Carries the spindle, boards and cover of a motor's encoder. Datum: its seat on the motor, z = 0; angles anticlockwise from the right, seen from the rear.
- Motor side: recess 66 across, 4.3 deep, O-ring at its rim; 3 mm dowel 40 below centre, standing out 4; octagonal pad 88 across, 106 over corners.
- M3 screws at 35 and 215° hold the housing alone; M4 cover screws at 45° and every 90° pass through. All on a 94 circle.
- Two bearings 10 x 19 x 5, from z = 4.5 to 15.5, their outer rings glued in; a 28 coupling turns below them.
- Glass disc, 39 across, at z = 19. Detector board under it at 16.5, M2 screws at (±17, -18).
- Main board: three M2.5 screws on a 60 circle from 90°, pillars standing at z = 14. A dust ring round them, 69.3 inside at its foot, comes down to z = 12.
- Cover: flange and gasket at z = 9, inside 75 across.
- About 97 °C; 12,000 a year.

So many levels and bosses at 12,000 a year make this a die casting, in A380. Spigot, seat and bearing bore are turned in one chucking, because the spindle must stand square and central on the motor.

The spigot is drawn 65.93 across, which shows the mean play of H8/f7, and is turned to 66 f7, 65.94 to 65.97. It is 4 long with a 0.8 lead-in, and reaches the recess floor with 0.3 to spare. The bearing bore is 19.024 and ends in a lip of 17 at z = 15.5. The lip stops the bearings only toward the rear; retaining compound in the 0.024 of play holds them.

The flange is an octagon like the pad, 9 thick, cored out from below to a 3.5 roof. The M3 heads sink into counterbores down to z = 5, so the cover's flange closes over them. Above it a 74.4 step centres the cover, and a deck at 14, 68.6 across to go inside the dust ring, takes the main board's pillars. Two bosses rise to 16.5 for the detector board. The dowel hole is 0.03 wide of the pin.

CAD program (build123d, mm):

```python
"""Encoder housing."""

import math
from functools import cache
from build123d import *

TAP_DRILL = {2: 1.6, 2.5: 2.05, 3: 2.5, 4: 3.3, 6: 5, 8: 6.8}
CLEARANCE = {2: 2.2, 2.5: 2.7, 3: 3.4, 4: 4.5, 6: 6.6, 8: 9}
STOCK = 0.5
DRAFT = 1.5
CORE_DRAFT = 3
GLAND_W = 2
RIB_W = 3.5
POCKET_WALL = 2.5
X_FRAME, FRAME_L = 19, 119
X_REAR = X_FRAME + FRAME_L
PLATE_T = 9
PAD_H = 0.5
X_ENCODER = X_REAR + PLATE_T + PAD_H
DOWEL_D, PIN_L, DOWEL_AT, DOWEL_PLAY = 3, 8, (0, -40), 0.03
FRONT_BEARING = (40, 80, 18)
REAR_BEARING = (30, 62, 16)
ENCODER_BEARING, X_ENCODER_BEARING = (10, 19, 5), 152  # 6800
SEAT_PLAY = 0.024
BEARINGS = (FRONT_BEARING, REAR_BEARING, ENCODER_BEARING)
FRONT_SEAT, REAR_SEAT, ENCODER_SEAT = [(outside + SEAT_PLAY) / 2 for _, outside, _ in BEARINGS]
SPINDLE_GAP = 1
ARM_SPAN = 28
COUPLING_LEAD = 0.8
OCTAGON = 88
OCTAGON_CORNERS = 106
HOUSING_T = 9
COVER_CIRCLE = 94
COVER_M = 4
ENCODER_SPIGOT_D, ENCODER_SPIGOT_L, HOUSING_ROOM, HOUSING_HUB_D = 66, 4, 62, 26  # the spigot enters before the coupling does
HOUSING_M = 3
HOUSING_SCREW_ANGLE = 35
HOUSING_SCREW_AT = 5
HOUSING_COUNTERBORE = 6
COVER_PILOT_D, COVER_PILOT_TOP, DECK_D, DECK, DECK_T = 74.4, 11.5, 68.6, 14, 3.5
HUB_TOP, HUB_LIP_D = 16.5, 17
ENCODER_PLAY = 0.07  # mean play of H8/f7 at the spigot; the coupling takes up the offset
DETECTOR_M = 2
DETECTOR_SCREWS = ((-17, -18), (17, -18))
RING_BOSS_D = 5.6
BOARD_CIRCLE = 60
BOARD_M = 2.5


def polar(radius, angle):
    return radius * math.cos(math.radians(angle)), radius * math.sin(math.radians(angle))


def pattern(diameter, count, start):
    return [polar(diameter / 2, start + 360 * k / count) for k in range(count)]


def lean(height, angle):
    return height * math.tan(math.radians(angle))


COVER_SCREWS = pattern(COVER_CIRCLE, 4, 45)
HOUSING_SCREWS = pattern(COVER_CIRCLE, 2, HOUSING_SCREW_ANGLE)
BOARD_SCREWS = pattern(BOARD_CIRCLE, 3, 90)


def outline(points, plane=Plane.XY):
    with BuildSketch(plane) as sketch:
        with BuildLine():
            Polyline(*points, close=True)
        make_face()
    return sketch.sketch


def section(points):
    """A half section (radius, z), to be revolved."""
    return outline(points, Plane.XZ)


def to_axis(points):
    """The half section between a turned contour and the axis."""
    return section([(0, points[0][1]), *points, (0, points[-1][1])])


def discs(places, diameter, z):
    with BuildSketch(Plane.XY.offset(z)) as sketch:
        with Locations(*places):
            Circle(diameter / 2)
    return sketch.sketch


def blind_hole(d, depth, drill, drilled):
    """A tapped or reamed hole below z = 0, with the drilled hole and its point under it."""
    with BuildPart() as hole:
        revolve(section([(0, 0), (d / 2, 0), (d / 2, -depth), (drill / 2, -depth), (drill / 2, -drilled), (0, -drilled - lean(drill / 2, 31))]), Axis.Z)
    return hole.part


def pocket(face, depth, radius, draft=CORE_DRAFT):
    """A cored pocket from this mouth along z, with draft and a rounded floor."""
    with BuildPart() as core:
        extrude(face, abs(depth), taper=draft)
        fillet(core.faces().sort_by(Axis.Z)[-1].edges(), radius)
        if depth < 0:
            mirror(about=Plane(face), mode=Mode.REPLACE)
    return core.part


def octagon(z=0):
    with BuildSketch(Plane.XY.offset(z)) as sketch:
        Rectangle(OCTAGON, OCTAGON)
        Rectangle(OCTAGON_CORNERS, OCTAGON_CORNERS, rotation=45, mode=Mode.INTERSECT)
        fillet(sketch.vertices(), 3)
    return sketch.sketch


def cast_ring(outside, inside, root, tip):
    """The half section of a cast collar with these diameters at its tip."""
    out, into = lean(abs(tip - root), DRAFT), lean(abs(tip - root), CORE_DRAFT)
    return section([(inside / 2 - into, root), (outside / 2 + out, root), (outside / 2, tip), (inside / 2, tip)])


DOWEL_DRILLED = 5.5
BEARINGS_AT = X_ENCODER_BEARING - X_ENCODER
BEARINGS_TOP = BEARINGS_AT + 2 * ENCODER_BEARING[2] + SPINDLE_GAP
HOUSING_BORE = [(ENCODER_SEAT + 0.3, BEARINGS_AT), (ENCODER_SEAT, BEARINGS_AT + 0.3), (ENCODER_SEAT, BEARINGS_TOP),
                (HUB_LIP_D / 2, BEARINGS_TOP), (HUB_LIP_D / 2, HUB_TOP)]
SPIGOT_R = (ENCODER_SPIGOT_D - ENCODER_PLAY) / 2
HOUSING_SPIGOT = [(SPIGOT_R - COUPLING_LEAD, -ENCODER_SPIGOT_L), (SPIGOT_R, COUPLING_LEAD - ENCODER_SPIGOT_L), (SPIGOT_R, 0)]
BOARD_THREAD, BOARD_DRILLED = 7.5, 9


@cache
def encoder_housing_casting():
    top, ceiling, nose, tip = HUB_TOP + STOCK, DECK - DECK_T, BEARINGS_AT, -ENCODER_SPIGOT_L - STOCK
    hub, room, seat, lip = HOUSING_HUB_D / 2, HOUSING_ROOM / 2, ENCODER_BEARING[1] / 2 - STOCK / 2, HUB_LIP_D / 2 - STOCK
    with BuildSketch(Plane.XY.offset(-STOCK)) as bays:
        Circle(room - 0.5)
        Circle(hub - 0.5, mode=Mode.SUBTRACT)
        with PolarLocations(room / 2, len(BOARD_SCREWS), 90):
            Rectangle(room, RIB_W + 1, mode=Mode.SUBTRACT)
        fillet([v for v in bays.vertices() if abs(v.Y) > 1], 2.5)
    with BuildSketch(Plane.XY.offset(-STOCK)) as rim:
        Rectangle(OCTAGON - 2 * POCKET_WALL, OCTAGON - 2 * POCKET_WALL)
        Rectangle(OCTAGON_CORNERS - 2 * POCKET_WALL, OCTAGON_CORNERS - 2 * POCKET_WALL, rotation=45, mode=Mode.INTERSECT)
        Circle(ENCODER_SPIGOT_D / 2 + GLAND_W + 1, mode=Mode.SUBTRACT)
        with PolarLocations(COVER_CIRCLE / 2, 4, 45):
            Rectangle(OCTAGON / 2, CLEARANCE[COVER_M] + POCKET_WALL, mode=Mode.SUBTRACT)
        with PolarLocations(COVER_CIRCLE / 2, 2, HOUSING_SCREW_ANGLE), Locations((-HOUSING_COUNTERBORE / 2 - 1.5, HOUSING_COUNTERBORE)):
            Rectangle(OCTAGON / 4, OCTAGON / 4, align=(Align.MIN, Align.MAX), mode=Mode.SUBTRACT)
        with Locations(DOWEL_AT):
            Rectangle(2 * DOWEL_D, OCTAGON / 2, mode=Mode.SUBTRACT)
        fillet([v for v in rim.vertices() if abs(v.Y) > 1], 1.8)
    with BuildPart() as casting:
        extrude(octagon(HOUSING_T), HOUSING_T + STOCK, dir=(0, 0, -1), taper=DRAFT)
        revolve(to_axis([(COVER_PILOT_D / 2, HOUSING_T), (COVER_PILOT_D / 2 - 0.2, COVER_PILOT_TOP), (DECK_D / 2, COVER_PILOT_TOP), (DECK_D / 2 - 0.2, DECK),
                         (hub, DECK), (hub - 0.2, top)]), Axis.Z)
        extrude(discs(DETECTOR_SCREWS, RING_BOSS_D, DECK), top - DECK, taper=2 * CORE_DRAFT)
        revolve(cast_ring(ENCODER_SPIGOT_D + 2 * STOCK, HOUSING_ROOM, -STOCK, tip), Axis.Z)
        for bay in bays.sketch.faces():
            add(pocket(bay, ceiling + STOCK, 1.5), mode=Mode.SUBTRACT)
        for mouth in rim.sketch.faces():
            add(pocket(mouth, HOUSING_T + STOCK - DECK_T, 1), mode=Mode.SUBTRACT)
        for places, d in ((COVER_SCREWS, COVER_M), (HOUSING_SCREWS, HOUSING_M)):
            extrude(discs(places, CLEARANCE[d] - 0.3, -STOCK), HOUSING_T + STOCK, taper=CORE_DRAFT, mode=Mode.SUBTRACT)
        revolve(to_axis([(ARM_SPAN / 2 + 8, -STOCK), (ARM_SPAN / 2 + 4, nose)]), Axis.Z, mode=Mode.SUBTRACT)
        revolve(to_axis([(seat, nose), (seat - STOCK, BEARINGS_TOP - STOCK), (lip + 0.2, BEARINGS_TOP - STOCK), (lip, top)]), Axis.Z, mode=Mode.SUBTRACT)
    return casting.part


with BuildPart() as housing:
    add(encoder_housing_casting())
    revolve(to_axis([*HOUSING_SPIGOT, (OCTAGON, 0), (OCTAGON, HUB_TOP)]), Axis.Z, mode=Mode.INTERSECT)
    revolve(to_axis(HOUSING_BORE), Axis.Z, mode=Mode.SUBTRACT)
    extrude(discs(COVER_SCREWS, CLEARANCE[COVER_M], 0), HOUSING_T, mode=Mode.SUBTRACT)
    extrude(discs(HOUSING_SCREWS, CLEARANCE[HOUSING_M], 0), HOUSING_T, mode=Mode.SUBTRACT)
    extrude(discs(HOUSING_SCREWS, HOUSING_COUNTERBORE, HOUSING_SCREW_AT), HOUSING_T, mode=Mode.SUBTRACT)
    extrude(discs(DETECTOR_SCREWS, DETECTOR_M, HUB_TOP), HOUSING_T - HUB_TOP, mode=Mode.SUBTRACT)
    with Locations(*[(x, y, DECK) for x, y in BOARD_SCREWS]):
        add(blind_hole(BOARD_M, BOARD_THREAD, TAP_DRILL[BOARD_M], BOARD_DRILLED), mode=Mode.SUBTRACT)
    with Locations(Pos(*DOWEL_AT) * Rot(X=180)):
        add(blind_hole(DOWEL_D + DOWEL_PLAY, PIN_L / 2 + 0.5, DOWEL_D - 0.2, DOWEL_DRILLED), mode=Mode.SUBTRACT)

result = housing.part
```
